A bulldozer's two blade arms are joined in front by one beam, which takes the blade's push in its middle. From the machine's middle plane, each arm has 25 mm plates at 565 to 590 mm and at 720 to 745 mm, with openings cut to suit the beam. From the beam's axis the plates offer 235 mm below, 365 mm above and 185 mm ahead; more than 85 mm ahead of the axis, they end about 240 mm above it. A post of 200 × 300 mm is welded on top and a 120 mm thick tongue, 380 mm wide, on the front. The push is 283 kN, acting 0.44 m below the axis, so it also twists the beam. Mud and stones strike it. Twelve a year.

Bending and twist together call for a closed section. I take a hot-finished hollow section of S355, 300 mm deep along the push, 400 mm high and 20 mm thick, and saw it to length. At twelve a year that is cheaper than welding a box from four plates.

With 1.31 m between the arms' middles, the push bends it by 283 × 1.31/4 = 93 kN m, about 40 MPa. Half the twist, 62 kN m, goes to each side and adds 15 MPa of shear. The flat faces take the post and the tongue without shaped edges.

At 1,490 mm the beam passes through all four plates, flush with the outer faces, and is welded to each. Each arm thus holds it at two places, 155 mm apart.

The part in CadQuery (millimetres):

```python
"""Cross beam, standing on end: z runs across the machine from its middle plane, x points ahead and y up, from the beam's axis."""

import cadquery as cq

PLATE = 25  # frame plates and lugs
FORK_GAP = 130
GRIP = FORK_GAP + 2 * PLATE
ARM_Y = 655  # C-frame arms and their cylinders
CROSS_BEAM = (300, 400, 20)


def box_section(w, h, wall, length):
    """Hot-finished hollow section, EN 10210."""
    outer = cq.Workplane("XY").box(w, h, length).edges("|Z").fillet(2 * wall)
    inner = (
        cq.Workplane("XY")
        .box(w - 2 * wall, h - 2 * wall, length)
        .edges("|Z")
        .fillet(wall)
    )
    return outer.cut(inner)


result = box_section(*CROSS_BEAM, 2 * ARM_Y + GRIP)
```
